An axial fan draws air through a condenser. It needs a ring round its blade tips, so that air doesn't slip back past them. Take the fan's axis and the mid-plane of its blades as datum.

- Impeller: 350 mm diameter, 1400 rpm. The tips sweep about 23 mm to each side of the mid-plane.
- Gap at the tips: 2 to 5 mm.
- Shroud: 1.2 mm low-carbon steel, its rear face on the mid-plane. It has a round hole of 359 mm, centred 0.3 mm above the axis, and carries the ring. Both are coated together.
- The condenser's fins end 60 mm ahead of the mid-plane. Behind the shroud, a wire guard leaves free a radius of 190 mm and a depth of 52 mm.
- Flow: 0.37 m³/s of warm, dusty air. There is no other load.
- Quantity: 300 a year.

The gap at the blade tips sets the bore. At 356 mm it is 3 mm all round, which is π × 353 × 3 = 3,300 mm² or 3% of the ring's area. There is still 1 mm in hand before the gap falls below 2 mm.

The ring is 50 mm long, 25 mm to each side of the mid-plane, so it covers the tips with about 2 mm to spare at each end.

I cut a strip of 1.2 mm DC01 by laser, roll it and butt weld it. At 300 a year that needs no tool of its own. The strip is about π × 357.2 = 1,122 mm long.

Outside, the ring measures 358.4 mm. It rests on the bottom of the shroud's hole, which puts it on the fan's axis, and 0.6 mm stays free above. A strip that comes out up to 1.9 mm too long therefore still goes in. It is tacked to the shroud and powder coated with it.

The model, in build123d:

```python
"""Fan ring."""

from build123d import *

Z = Vector(0, 0, 1)
ORIGIN = Vector(0, 0, 0)
CUT = Mode.SUBTRACT
SHEET = 1.2
FAN_RING_BORE = 356
FAN_RING_LENGTH = 50


def boss(d, start, end, at=ORIGIN, axis=Z, mode=Mode.ADD):
    """A cylinder from start to end, measured from at along axis."""
    add(Solid.make_cylinder(d / 2, abs(end - start), Plane(Vector(at) + axis * min(start, end), z_dir=axis)), mode=mode)


def bore(d, start, end, at=ORIGIN, axis=Z):
    boss(d, start, end, at, axis, CUT)


with BuildPart() as part:
    boss(FAN_RING_BORE + 2 * SHEET, -FAN_RING_LENGTH / 2, FAN_RING_LENGTH / 2)
    bore(FAN_RING_BORE, -FAN_RING_LENGTH / 2, FAN_RING_LENGTH / 2)

result = part.part
```
